Turning an M4 × 0.7 steel screw must move a prosthetic thumb sideways; this piece travels 9 mm along the screw and pulls or pushes a link. It runs in a 6 mm bore round the screw's axis, in an aluminium bracket with a 4 mm keyway open to one side. The link is 1.5 mm thick with a 3 mm eye. Its eye stands 5.5 mm from the screw's axis, out through the keyway, and its middle plane lies 1.15 mm above the axis. Counted from the eye along the screw, there is room for 2.6 mm toward the thumb's hinge and 10.8 mm away from it. The 10.8 mm holds in the bore only: the keyway keeps its full width for 5.5 mm behind the eye, and outside the bracket, from 4.5 mm off the axis, the hand's frame leaves 2.7 mm. A shove on the thumb's side loads the eye with 710 N along the screw, either way, while nothing turns; in normal use the load is small. Grease is allowed. One per hand, 100 a year.

With the load 5.5 mm off the screw, this nut wants to tilt: 710 N × 5.5 mm = 3.9 N m. A long barrel in the bore resists that better than the thread would. It is 12 mm long and 5.95 mm in diameter, and uses most of the room.

A key 3.9 mm thick stops it turning and reaches out to the link. From 0.1 mm under the link upward the key is cut away, leaving a trunnion of 2.95 mm for the eye. The key is 4.6 mm long at the trunnion, and a rib behind it lengthens its root to 7.3 mm. Without the rib the root would bend at about 220 MPa; with it the highest bending stress in the key is about 135 MPa. The trunnion's foot bends at about 240 MPa under the full shove.

The weak point is the key beside the trunnion, where it is 4.6 mm long and only 2.25 mm thick. The link pulls 1.98 mm above the middle of that thickness and twists it: 710 N × 1.98 mm = 1.4 N m, or about 245 MPa of shear. Direct shear brings this to about 350 MPa, which is equal to about 600 MPa in tension.

Phosphor bronze suits a steel screw but yields at about 400 MPa even when hard-drawn, so the full shove would twist the key for good. The part is therefore made of beryllium copper C17200, age-hardened to a yield of about 1000 MPa, which is about 1.7 times the stress in the key. It is cut from bar that is already hardened, as hardening afterwards would shrink the part and shift its fits. It also runs well on steel, but must be cut wet, as its dust harms the lungs. Thread, key and trunnion are milled as one piece. The barrel and thread are cut in the same set-up to share an axis.

CAD program (FreeCAD, mm):

```python
"""Swing slide, of beryllium copper C17200 bar, age-hardened to a yield of about 1000 MPa. Cut it wet: the dust harms the lungs."""

import FreeCAD as App
import Part
from FreeCAD import Vector
import math

X = Vector(1, 0, 0)
Z = Vector(0, 0, 1)
SLIDE = 0.05
SCREW_D = 4
BRACKET_Z = 30.6
BRACKET_TOP = 48.6
SWING_Z = (BRACKET_Z + BRACKET_TOP) / 2
LEVER_SLOT = 1.7
SLIDE_D, SLIDE_L, SLIDE_KEY, SLIDE_NOSE, SLIDE_PIN_Y, SWING_LINK_Z = 6, 12, 4, 2.3, 5.5, SWING_Z + 1.15
SLIDE_RIB_L, SLIDE_RIB_Y, SLIDE_RIB_R = 5, 4, 1  # backs the slide's key against a push on the thumb's side
TRUNNION_D = 3
SLIDE_STEP = SWING_LINK_Z - SWING_Z - LEVER_SLOT / 2

key, top = SLIDE_KEY - 2 * SLIDE, SLIDE_PIN_Y + SLIDE_NOSE

body = Part.makeCylinder((SLIDE_D - SLIDE) / 2, SLIDE_L, Vector(SLIDE_NOSE, 0, 0), -X)

# key and rib, with the corner between them rounded
z = -key / 2
r = SLIDE_RIB_R
arc_start = Vector(-SLIDE_NOSE, SLIDE_RIB_Y + r, z)
arc_mid = Vector(-SLIDE_NOSE - r + r * math.sqrt(0.5), SLIDE_RIB_Y + r - r * math.sqrt(0.5), z)
arc_end = Vector(-SLIDE_NOSE - r, SLIDE_RIB_Y, z)
before = Part.makePolygon([
    arc_end,
    Vector(-SLIDE_RIB_L, SLIDE_RIB_Y, z),
    Vector(-SLIDE_RIB_L, 0, z),
    Vector(SLIDE_NOSE, 0, z),
    Vector(SLIDE_NOSE, top, z),
    Vector(-SLIDE_NOSE, top, z),
    arc_start,
])
outline = Part.Wire(before.Edges + [Part.Arc(arc_start, arc_mid, arc_end).toShape()])
body = body.fuse(Part.Face(outline).extrude(Z * key)).removeSplitter()

# step for the link, and the trunnion on it
step_y = SLIDE_PIN_Y - TRUNNION_D
body = body.cut(Part.makeBox(400, 10 - step_y, 10 - SLIDE_STEP, Vector(-200, step_y, SLIDE_STEP)))
trunnion = Part.makeCylinder((TRUNNION_D - SLIDE) / 2, key / 2 - SLIDE_STEP, Vector(0, SLIDE_PIN_Y, SLIDE_STEP), Z)
body = body.fuse(trunnion)

# screw hole
body = body.cut(Part.makeCylinder(SCREW_D / 2, 400, Vector(-200, 0, 0), X))

result = body.removeSplitter()
Part.show(result)
```
